- Datum: the rear face of the wheel that this pinion drives; forward is plus.
- Wheel: module 1.5, 51 teeth, 16 mm wide, 60 mm from the pinion's axis.
- Needle bearing for a 25 mm track, from -20.5 to -4.5.
- Ball bearing 20 x 42 x 12, from -74 to -62, which must locate the pinion both ways.
- Shaft seal with a 20 mm lip, from -85 to -78.
- At the rear, the hub of a universal joint slides on from -116 to -89. Its bore is splined, module 0.8 with 22 teeth and a pressure angle of 20 degrees. A fitter guides it on by hand through a small opening.
- Torque from the motor: up to 25 N m, at up to 4000 rpm, in gear oil.
- It serves the forearm's turning axis in a robot wrist, 1,500 a year.

Module 1.5 and 60 mm between axes give 80 teeth in all, so the pinion has 29. At 25 N m they carry 1.15 kN. The gear overhangs its bearings, which raises the needle bearing's load to about 1.7 kN.

The needles run directly on the shaft, so track and teeth must both be hard. I make the whole pinion in one piece of 16MnCr5: turned from bar, teeth and spline hobbed, case-hardened, seats ground.

Diameters fall from front to rear, so everything slides on from behind. The 46.5 mm gear is 18 mm wide, 1 mm more than the wheel on each side. Then come the 25 mm track and a 20 mm seat for ball bearing and seal. The step between them and a circlip groove hold the ball bearing both ways.

The tail is splined, with a 15.4 mm neck for the hob's run-out. A 3 mm taper at its tip finds the joint's hub when the fitter can hardly see it.

The model, in build123d:

```python
"""A4 pinion, along z with forward plus. The datum, the rear face of its wheel, lies at z = -368."""

import math
from collections import namedtuple
from types import SimpleNamespace as Sizes
from build123d import *

LEAD = 0.5  # lead-in chamfer
K5 = 0.01  # on a shaft under a ball bearing
H6 = 0.006  # off a needle track


def around(count, first=0.0):
    return tuple(first + 360 * k / count for k in range(count))


Gear = namedtuple("Gear", "module teeth")
Bearing = namedtuple("Bearing", "name bore od w")
Circlip = namedtuple("Circlip", "groove t wide")  # wide: across the ring; negative in a bore
SPLINE_19 = Gear(0.8, 22)
SPLINE_PLAY = 0.03
PRESSURE_ANGLE = 20  # of gears and splines
RUN_OUT = {0.5: 6.5, 0.8: 8}  # the neck that the hob needs behind a spline, by module
B6004 = Bearing("6004", 20, 42, 12)
ROOT_NEEDLE = Bearing("HK2516", 25, 32, 16)
PINION_CLIP = Circlip(19, 1.2, 2.6)
ROOT_GEARS = {"A4": (Gear(1.5, 29), Gear(1.5, 51)), "A5": (Gear(1.5, 30), Gear(1.5, 50)), "A6": (Gear(1.5, 36), Gear(1.5, 44))}  # pinion, wheel: the motors stay under 4000 rpm
ROOT_STAGE = {"A4": (180, -368), "A5": (90, -387), "A6": (0, -406)}  # the pinion's place round the wheel's axis in degrees (not used here), z of the wheel's rear face
GEAR_W = 16
ROOT_BOSS = Sizes(r=26, ball=-430, way=27, clear=81)  # ball: the ball bearing's shoulder; clear: the room of the wheels
BACKLASH = 0.08
PINION_TAIL = -484


def polar(r, angle, x=0, y=0):
    return x + r * math.cos(math.radians(angle)), y + r * math.sin(math.radians(angle))


def outline(corners):
    """A face through corners (x, y) or (x, y, radius)."""
    ends, edges = [], []
    for k, corner in enumerate(corners):
        p = Vector(*corner[:2])
        if len(corner) == 2:
            ends.append((p, None, p))
            continue
        u, v = ((Vector(*corners[i % len(corners)][:2]) - p).normalized() for i in (k - 1, k + 1))
        half = math.acos(u.dot(v)) / 2
        run = corner[2] / math.tan(half)
        ends.append((p + u * run, p + (u + v).normalized() * corner[2] * (1 / math.sin(half) - 1), p + v * run))
    for (a, mid, b), following in zip(ends, ends[1:] + ends[:1]):
        if mid is not None:
            edges.append(Edge.make_three_point_arc(a, mid, b))
        if (following[0] - b).length > 1e-6:
            edges.append(Edge.make_line(b, following[0]))
    return Face(Wire(edges))


def prism(face, z0, z1):
    return Solid.extrude(Pos(0, 0, z0) * face, (0, 0, z1 - z0))


def half_section(profile):
    return Plane.XZ * outline(profile)


def turned(profile):
    """A solid of revolution about z through (radius, z) or (radius, z, corner radius)."""
    return Solid.revolve(half_section(profile), 360, Axis.Z)


def rod(d, z0, z1):
    return Solid.make_cylinder(d / 2, abs(z1 - z0), Plane.XY.offset(min(z0, z1)))


def stepped(start, *steps, inside=False):
    """One side of a turned profile from z = start through steps (diameter, to z), with a lead-in on each outer corner."""
    way = -1 if inside else 1
    points, z, last = [], start, None
    for k, (d, end) in enumerate(steps):
        r, ahead = d / 2, steps[k + 1][0] / 2 if k + 1 < len(steps) else None
        first, second = (LEAD if other is None else max(0, min(LEAD, way * (r - other))) for other in (last, ahead))
        points += [(r - way * first, z), (r, z + first), (r, end - second), (r - way * second, end)] if d else [(0, z), (0, end)]
        z, last = end, r
    return [p for k, p in enumerate(points) if not k or math.dist(p, points[k - 1]) > 1e-6]


def sleeve(start, outside, inside=None):
    """A closed turned profile from outer and inner steps."""
    return stepped(start, *outside) + stepped(start, *(inside or [(0, outside[-1][1])]), inside=True)[::-1]


SEATS, HOLES = ("face", "bore", "groove"), ("spot", "drill", "ream", "pin", "tap")


def pilot_hole(cut):
    """Diameter and full depth of the drilled hole under a feature."""
    if cut.kind == "tap":
        return round(cut.d - cut.pitch + 0.01, 1), cut.depth + 2 * cut.pitch
    return (round(cut.d - 0.3, 1), cut.depth + 1) if cut.kind == "ream" else (cut.d, cut.depth)


def cutter(cut, pointed=True):
    """The metal that a feature takes away."""
    r = cut.d / 2
    if cut.kind in ("face", "spot"):
        return cut.at * rod(cut.d, 0, cut.above)
    if cut.kind == "groove":
        return cut.at * (rod(cut.d + cut.pitch, -cut.depth, 0) - rod(cut.d - cut.pitch, -cut.depth, 0))
    if cut.kind == "bore":
        mouth = [(r, cut.above), (0, cut.above)] if cut.above else [(r, -LEAD), (r + LEAD, 0), (0, 0)]
        return cut.at * turned([(0, -cut.depth), (r, -cut.depth), *mouth])
    d, depth = pilot_hole(cut)
    step = [] if cut.kind in ("drill", "pin") else [(d / 2, -cut.depth), (r, -cut.depth)]
    point_angle = 118 if d > 20 or cut.kind == "pin" else 140
    point_length = d / 2 / math.tan(math.radians(point_angle / 2)) if pointed or cut.kind == "pin" else 0
    return cut.at * turned([(0, -depth - point_length), (d / 2, -depth), *step, (r, cut.above), (0, cut.above)])


def machine(cuts):
    """Takes features out of the part that is being built: faces and bores as listed, then holes."""
    for cut in cuts:
        if cut.kind in SEATS:
            add(cutter(cut), mode=Mode.SUBTRACT, clean=False)
    for kind in HOLES:
        if tools := [cutter(cut) for cut in cuts if cut.kind == kind]:
            add(tools, mode=Mode.SUBTRACT, clean=False)


ROOT_CLIP = ROOT_BOSS.ball - B6004.w


def tip(gear):
    return gear.module * (gear.teeth + 2)


def flank(module, teeth, backlash=BACKLASH):
    """Points (radius, half the tooth's angle) up an involute flank, from root to tip."""
    pitch, pressure = module * teeth / 2, math.radians(PRESSURE_ANGLE)
    base, root = pitch * math.cos(pressure), pitch - 1.25 * module

    def half(r):
        angle = math.acos(min(base / r, 1))
        return math.degrees((math.pi - backlash) / 2 / teeth + math.tan(pressure) - pressure - math.tan(angle) + angle)

    return [(r, half(r)) for r in (root, max(base, root + 0.2 * module), pitch, pitch + module)]


def toothed(gear):
    """The outline of a spur gear, with a tooth on +x."""
    side, edges = flank(*gear), []
    for a in around(gear.teeth):
        up, down = ([polar(r, a + way * half) for r, half in side] for way in (-1, 1))
        edges += [Edge.make_line(*up[:2]), Edge.make_three_point_arc(*up[1:]), Edge.make_line(up[3], down[3]), Edge.make_three_point_arc(*down[:0:-1]),
                  Edge.make_line(down[1], down[0]), Edge.make_line(down[0], polar(side[0][0], a + 360 / gear.teeth - side[0][1]))]
    return Face(Wire(edges))


def cut_round(face, d, z0, z1):
    """Takes away what stands outside a face, up to the diameter d."""
    add(prism(Face(Wire.make_circle(d / 2), [face.outer_wire()]), z0, z1), mode=Mode.SUBTRACT)


def cut_teeth(gear, z0, z1):
    cut_round(toothed(gear), tip(gear) + 4, z0, z1)


def run_out(spline):
    """The diameter of the neck behind a spline."""
    return round(spline.module * (spline.teeth - 2.5) - 0.21, 1)


def spline_outline(spline):
    """The outline of a splined shaft, with a tooth on +x."""
    root, _, *rest = flank(*spline, 2 * SPLINE_PLAY / spline.module)
    side, edges = [root, *rest], []
    for a in around(spline.teeth):
        up, down = ([polar(r, a + way * half) for r, half in side] for way in (-1, 1))
        edges += [Edge.make_three_point_arc(*up), Edge.make_line(up[2], down[2]), Edge.make_three_point_arc(*down[::-1]), Edge.make_line(down[0], polar(root[0], a + 360 / spline.teeth - root[1]))]
    return Face(Wire(edges))


def cut_spline(spline, z0, z1):
    cut_round(spline_outline(spline), tip(spline) + 1, z0, z1)


def spline_steps(spline, end, shoulder):
    """The turned steps of a splined shaft's end at z = end, with its neck up to the shoulder."""
    neck = RUN_OUT[spline.module]
    return [(tip(spline), shoulder - neck), (run_out(spline), shoulder)] if end < shoulder else [(run_out(spline), shoulder + neck), (tip(spline), end)]


def spline_seat(spline, end, shoulder):
    return spline, *sorted((end, shoulder + math.copysign(RUN_OUT[spline.module], end - shoulder)))


def key_place(key, shaft_d, middle):
    return Plane((shaft_d / 2 - key.sunk, 0, middle), x_dir=(0, 0, 1), z_dir=(1, 0, 0)).location


def make_key(key):
    with BuildPart() as part:
        with BuildSketch():
            SlotOverall(key.length, key.w)
        extrude(amount=key.h)
    return part.part


def turned_part(profile, keyseats=(), grooves=(), undercuts=(), cuts=(), splines=()):
    """A revolved profile with keyseats (key, diameter, middle), grooves outside and undercuts inside (diameter, from, to), drilled features and splines (size, from, to)."""
    with BuildPart() as part:
        revolve(half_section(profile), Axis.Z)
        for key, d, middle in keyseats:
            add(key_place(key, d, middle) * make_key(key), mode=Mode.SUBTRACT)
        for spline in splines:
            cut_spline(*spline)
        for d, z0, z1 in grooves:
            add(rod(2 * d, z0, z1) - rod(d, z0, z1), mode=Mode.SUBTRACT)
        for undercut in undercuts:
            add(rod(*undercut), mode=Mode.SUBTRACT)
        machine(cuts)
    return part.part


PINION_END = (SPLINE_19, PINION_TAIL, PINION_TAIL + 28)
PINION_GROOVE = (PINION_CLIP.groove, ROOT_CLIP - PINION_CLIP.t - 0.1, ROOT_CLIP)


def root_pinion_teeth(axis):
    return ROOT_GEARS[axis][0], ROOT_STAGE[axis][1] - 1, ROOT_STAGE[axis][1] + GEAR_W + 1


def root_pinion_profile(axis):
    """Its splined tail has a long taper, which finds the joint's hub."""
    gear, z0, z1 = root_pinion_teeth(axis)
    profile = sleeve(PINION_TAIL, [*spline_steps(*PINION_END), (B6004.bore + K5, ROOT_BOSS.ball), (ROOT_NEEDLE.bore - H6, z0), (tip(gear), z1)])
    return [(tip(SPLINE_19) / 2 - 3, PINION_TAIL), (tip(SPLINE_19) / 2, PINION_TAIL + 3), *profile[2:]]


axis = "A4"

with BuildPart() as pinion:
    add(turned_part(root_pinion_profile(axis), grooves=[PINION_GROOVE], splines=[spline_seat(*PINION_END)]))
    cut_teeth(*root_pinion_teeth(axis))

result = pinion.part
```
